Background: an open hook that carries one HSK-A63 tool on a tool changer's arm. Datum: the tool's centre in the middle of its gripper groove; X outward along the arm, Z along the tool.

Requirements:
- The holder, 63 mm across, enters from +Y. Its groove takes a rib with a 29 mm tip radius, 3.7 mm wide there, with 30° flanks.
- The aluminium arm ends at X −57. Its slot is 15 mm wide, centred on Z 0, open at Y −50, with its floor at Y −6 and an inner end of 62.5 mm radius about (−100, −68.5).
- M8 screws cross the slot at (−106.5, −17.5) and (−66, −41), 8 mm dowels at (−137.5, −41) and (−66, −17.5).
- A hardened key 15.46 mm wide stands on a seat at Y −35, held by one M3 screw.
- At the outer tip, 4 mm below centre: 1,220 N outward and 370 N along Z. At the key: 205 N sideways.
- Wet with coolant; thousands of changes; 600 a year.

Wear at the groove and the pull on the tip both call for steel. The claw is milled from tempered 42CrMo4 flat bar, the rib is induction hardened, and then both faces and the rib's flanks are ground. Phosphating follows.

It is 14.92 mm thick, so it slides into the coated slot and the screws can close the cheeks on it. The tang follows the slot's arc with a 0.2 mm gap, and the dowels set the position.

The rib stops at the tool's centre line, just under a half circle, so the holder can enter; both corners have 4 mm radii. Near the mouth the hook thins to a 5.5 mm tongue, still thicker than the rib's tip, so the flanks bear right up to the mouth. At the tongue's root, 7 mm below the load, bending is about 46 MPa in the plane and 36 MPa across it. A 3 mm hole relieves the inner corner where the claw steps over the arm's end.

The model, in FreeCAD:

```python
"""Claw."""

import FreeCAD as App
import Part
from FreeCAD import Vector
import math

LEAD_IN = 0.5
ROOT_R = 0.5  # inside corners of hardened pieces
PITCH = {3: 0.5, 5: 0.8, 6: 1, 8: 1.25}
CLEAR = {3: 3.4, 5: 5.5, 6: 6.6, 8: 9}
REACH = 230
BODY_L = 346
BODY_W = 100
END_X, EDGE_Y = BODY_L / 2, BODY_W / 2
SLOT_W, SLOT_FLOOR_Y = 15, -6
SLOT_R, SLOT_CENTRE_X = 62.5, 130  # run-out of the disc cutter
SLOT_CENTRE_Y = SLOT_FLOOR_Y - SLOT_R
CLAW_M = 8
INNER_SCREW, OUTER_SCREW = (123.5, -17.5), (164, -41)
DOWELS = [(92.5, OUTER_SCREW[1]), (OUTER_SCREW[0], INNER_SCREW[1])]
DOWEL_D = 8
DOWEL_SLIP = DOWEL_D + 0.05
TANG_FIT = 0.08  # anodising and phosphate leave 0.06 of it
CLAW_T = SLOT_W - TANG_FIT
RIB_R, RIB_W, RIB_FLANK = 29, 3.7, 30
MOUTH_Y, MOUTH_R = 0, 4
BACK_Y, BACK_X, BACK_R, KNEE_X = -60, 34, 9, -46
TIP_X, TIP_Y = 41, -17
TONGUE_Y, TONGUE_T = -11, 5.5  # thicker than the rib's tip, so the flanks bear right up to the mouth
RELIEF, INSIDE_R = 25, 6.5  # square relief in the rib between key and tip
TANG_GAP = 0.2
CORNER_HOLE_D = 3
KEY_SEAT_W, KEY_SEAT_Y = 15.5, -35
KEY_M = 3
KEY_THREAD, KEY_DRILL = 7, 9


def corners(shape, *points):
    """The upright edges of a shape that stand at these points, centred on z = 0."""
    return [e for e in shape.Edges
            if any(e.CenterOfMass.distanceToPoint(Vector(x, y, 0)) < 0.01 for x, y in points)]


def rib_flank(over=1):
    """The cone above the rib's upper flank, run out by over into the bore and above the claw."""
    low, high = RIB_W / 2 - over, CLAW_T / 2 + over
    slope = 1 / math.tan(math.radians(RIB_FLANK))
    cone = Part.makeCone(RIB_R - over * slope, RIB_R + (high - RIB_W / 2) * slope, high - low, Vector(0, 0, low))
    cone.rotate(Vector(0, 0, 0), Vector(0, 0, 1), 90)  # seam in the open mouth
    return cone


def hole(x, y, d):
    """A hole right through the claw."""
    return Part.makeCylinder(d / 2, 2 * CLAW_T, Vector(x, y, -CLAW_T))


def mouth(x, y, d, edge=LEAD_IN):
    """The lead-in of a hole that goes down from the top of the claw."""
    return Part.makeCone(d / 2 - edge, d / 2 + edge, 2 * edge, Vector(x, y, CLAW_T / 2 - 2 * edge))


def tapped(m, thread, drill, base, direction):
    """A blind tapped hole that goes from base along direction."""
    return [Part.makeCylinder(m / 2, thread, base, direction),
            Part.makeCylinder((m - PITCH[m]) / 2, drill, base, direction)]


SHOULDER = (END_X + TANG_GAP - REACH, SLOT_FLOOR_Y - TANG_GAP)  # where the claw steps over the body's end
CLAW_SCREW_HOLES = [(x - REACH, y) for x, y in (INNER_SCREW, OUTER_SCREW)]
CLAW_DOWEL_HOLES = [(x - REACH, y) for x, y in DOWELS]


def claw_blank():
    tang_r, crown_x = SLOT_R - TANG_GAP, SLOT_CENTRE_X - REACH
    tail = (crown_x - math.sqrt(tang_r**2 - (EDGE_Y + SLOT_CENTRE_Y) ** 2), -EDGE_Y)
    waist = (END_X - REACH, -EDGE_Y)
    crown = (crown_x, SHOULDER[1])
    diagonal = tang_r * math.sqrt(0.5)

    back = Part.makePolygon([Vector(*p) for p in (
        tail, waist, (KNEE_X, BACK_Y), (BACK_X, BACK_Y), (TIP_X, TIP_Y), (TIP_X, MOUTH_Y), (RIB_R, MOUTH_Y))])
    bore = Part.Arc(Vector(RIB_R, MOUTH_Y), Vector(0, -RIB_R), Vector(-RIB_R, MOUTH_Y)).toShape()
    front = Part.makePolygon([Vector(*p) for p in (
        (-RIB_R, MOUTH_Y), (SHOULDER[0], MOUTH_Y), SHOULDER, crown)])
    run_out = Part.Arc(Vector(*crown),
                       Vector(crown_x - diagonal, SLOT_CENTRE_Y + diagonal),
                       Vector(*tail)).toShape()

    outline = Part.Face(Part.Wire([back, bore, front, run_out]))
    outline.translate(Vector(0, 0, -CLAW_T / 2))
    blank = outline.extrude(Vector(0, 0, CLAW_T))
    blank = blank.cut(Part.makeBox(RELIEF, RELIEF, 2 * CLAW_T, Vector(0, -RELIEF, -CLAW_T)))
    blank = blank.makeFillet(MOUTH_R, corners(blank, (-RIB_R, MOUTH_Y), (RIB_R, MOUTH_Y)))
    blank = blank.makeFillet(BACK_R, corners(blank, (BACK_X, BACK_Y)))
    return blank.makeFillet(INSIDE_R, corners(blank, waist, (RELIEF, -RELIEF)))


claw = claw_blank()
flank = rib_flank()
claw = claw.cut(flank)
claw = claw.cut(flank.rotated(Vector(0, 0, 0), Vector(0, 1, 0), 180))

# Tongue
for z in (TONGUE_T / 2, -TONGUE_T / 2 - CLAW_T):
    cheek = Part.makeBox(2 * TIP_X, -2 * TONGUE_Y, CLAW_T, Vector(0, TONGUE_Y, z))
    cheek = cheek.makeFillet(ROOT_R, [e for e in cheek.Edges if abs(e.Length - 2 * TIP_X) < 0.01])
    claw = claw.cut(cheek)

# Key seat
seat = Part.makeBox(KEY_SEAT_W, -2 * KEY_SEAT_Y, 2 * CLAW_T, Vector(-KEY_SEAT_W / 2, KEY_SEAT_Y, -CLAW_T))
seat = seat.makeFillet(ROOT_R, corners(seat, (-KEY_SEAT_W / 2, KEY_SEAT_Y), (KEY_SEAT_W / 2, KEY_SEAT_Y)))
claw = claw.cut(seat)
for tool in tapped(KEY_M, KEY_THREAD, KEY_DRILL, Vector(0, KEY_SEAT_Y, 0), Vector(0, -1, 0)):
    claw = claw.cut(tool)

# Tang
for x, y in CLAW_SCREW_HOLES:
    claw = claw.cut(hole(x, y, CLEAR[CLAW_M]))
for x, y in CLAW_DOWEL_HOLES:
    claw = claw.cut(hole(x, y, DOWEL_SLIP))
    claw = claw.cut(mouth(x, y, DOWEL_D))
claw = claw.cut(hole(*SHOULDER, CORNER_HOLE_D))

result = claw.removeSplitter()
Part.show(result)
```
